While a sprayer's boom rises and falls on a pair of arms, this rod keeps it upright. It joins two steel pivot sleeves, each 30 mm in diameter and 44 mm long, with parallel level axes 855 mm apart; their bushes are pressed in last. The rod runs parallel to the arms and swings 33° up and down with them; their cross members come no nearer than 80 mm above the line between the sleeves. Folded boom wings pull it with 2.8 kN, or about 7 kN when the machine bounces, and the open boom pushes lightly. It lives in spray and dust. The works builds 200 a year.

A rod loaded along its length needs little section, so stock tube is enough: S355, 25 × 25 × 2, sawn. Its 177 mm² drop to 167 at the vent hole, and 7 kN there gives 42 MPa. Push is no danger either: over 855 mm the tube buckles only at about 44 kN.

The choice is therefore made by the joints. A tube 25 mm wide lands well inside the 44 mm sleeve and leaves room for a weld all round. Both ends are coped to the sleeve's 30 mm diameter, so the tube bears on the sleeve and the weld has no wide gap to bridge. The copes' centres, 855 mm apart, also set the pivot distance in the welding jig.

Welding closes both ends, so a 5 mm hole at mid-length, in the bottom wall, lets hot air out and water drain.

The model, in CadQuery:

```python
"""Level link."""

import cadquery as cq

ARM_L = 855
LINK = (25, 25, 2)
SLEEVE_D = 30


def corner_r(size):
    return 1.5 * size[2]


def tube(size, start, end):
    w, h, wall = size
    plane = cq.Workplane("YZ", origin=(start, 0, 0))
    outside = plane.rect(w, h).extrude(end - start).edges("|X").fillet(corner_r(size))
    bore = (
        plane.rect(w - 2 * wall, h - 2 * wall)
        .extrude(end - start)
        .edges("|X")
        .fillet(corner_r(size) - wall)
    )
    return outside.cut(bore)


LINK_GAP = 9


def make_level_link():
    sleeves = (
        cq.Workplane("XZ")
        .pushPoints([(0, 0), (ARM_L, 0)])
        .circle(SLEEVE_D / 2)
        .extrude(LINK[0] / 2, both=True)
    )
    vent = (
        cq.Workplane("XY", origin=(ARM_L / 2, 0, -LINK[0] / 2))
        .circle(5 / 2)
        .extrude(LINK[2])
    )
    return tube(LINK, LINK_GAP + 1, ARM_L - LINK_GAP - 1).cut(sleeves).cut(vent)


result = make_level_link()
```
